This vessel lines the rotor chamber of a benchtop centrifuge and catches what broken tubes spill. Measure down from the deck's underside and out from the rotor axis.
- Deck: 234 mm opening, six M4 studs on a 264 mm circle. The housing's rear flange comes within 141 mm of the axis.
- A rubber skirt on the deck's edge seals against the vessel's wall, at 240 mm diameter, down to 9.5 mm.
- Rotor: 200 mm across, lowest point at 142.5 mm; keep 10 mm clear.
- Burst guard: 248 mm inside, from 11.5 mm down. It takes the fragments.
- Motor: its shoulder lies at 164.5 mm. A rubber chimney for its neck and the cooling air grips a 100 mm round hole.
- Hold 300 mL below the chimney's top, 20 mm above the vessel's floor.
- Wiped with 70% ethanol.
- 1,500 a year.

The guard takes a burst, so I spin the vessel from 1 mm stainless 304, which stands water and ethanol without paint. Spinning needs one former, where deep drawing would need a set of dies.

The wall is 240 mm inside, for the rubber skirt. That leaves 20 mm round the rotor, and 3 mm between the outside and the guard. The floor lies 157.5 mm down: 15 mm below the rotor, and its underside 6 mm above the motor's shoulder.

Floor and wall meet in a 16 mm radius, which spins easily and wipes clean. The mouth turns out with 4 mm, so the skirt still finds 5.5 mm of straight wall.

Round the 100 mm hole the floor has π(120² − 50²) = 37,400 mm². With the volume the corner takes away, 300 mL stands about 9 mm deep, under half the chimney's height.

The flange is 278 mm across, 2 mm short of the housing's flange.

The model, in OpenSCAD:

```openscad
// Bowl. z = 0 is the inside of its floor, and z points up; the deck's
// underside lies at BOWL_TOP, 157.5 mm up. DECK and BOWL_Z are heights
// above the bench.

$fn = 96;

DECK = 271;
SKIN = 1.5;
CEILING = DECK - SKIN;
BOWL_R = 120;
BOWL_T = 1;
BOWL_Z = 112;
BOWL_FLANGE = 139;
BOWL_HOLE = 50;
BOWL_CORNER = 16;
BOWL_LIP = 4;
BOWL_STUDS = [for (i = [0:5]) 132 * [cos(60 * i), sin(60 * i)]];

BOWL_TOP = CEILING - BOWL_Z;
ARC_STEPS = 24;
eps = 0.1;

function arc(centre, r, from, to) =
    [for (i = [0:ARC_STEPS])
        let (a = from + (to - from) * i / ARC_STEPS)
        centre + r * [cos(a), sin(a)]];

function reversed(points) = [for (i = [len(points) - 1:-1:0]) points[i]];

// The bowl's inside, from the floor's opening to the flange's edge,
// moved outwards by t.
function bowl_line(t = 0) = concat(
    [[BOWL_HOLE, -t]],
    arc([BOWL_R - BOWL_CORNER, BOWL_CORNER], BOWL_CORNER + t, -90, 0),
    arc([BOWL_R + BOWL_LIP, BOWL_TOP - BOWL_LIP], BOWL_LIP - t, 180, 90),
    [[BOWL_FLANGE, BOWL_TOP - t]]
);

module bowl() {
    difference() {
        rotate_extrude($fn = 360)
            polygon(concat(bowl_line(), reversed(bowl_line(BOWL_T))));
        for (p = BOWL_STUDS)
            translate([p[0], p[1], BOWL_TOP - BOWL_T - eps])
                cylinder(r = 2.5, h = BOWL_T + 2 * eps);
    }
}

bowl();
```
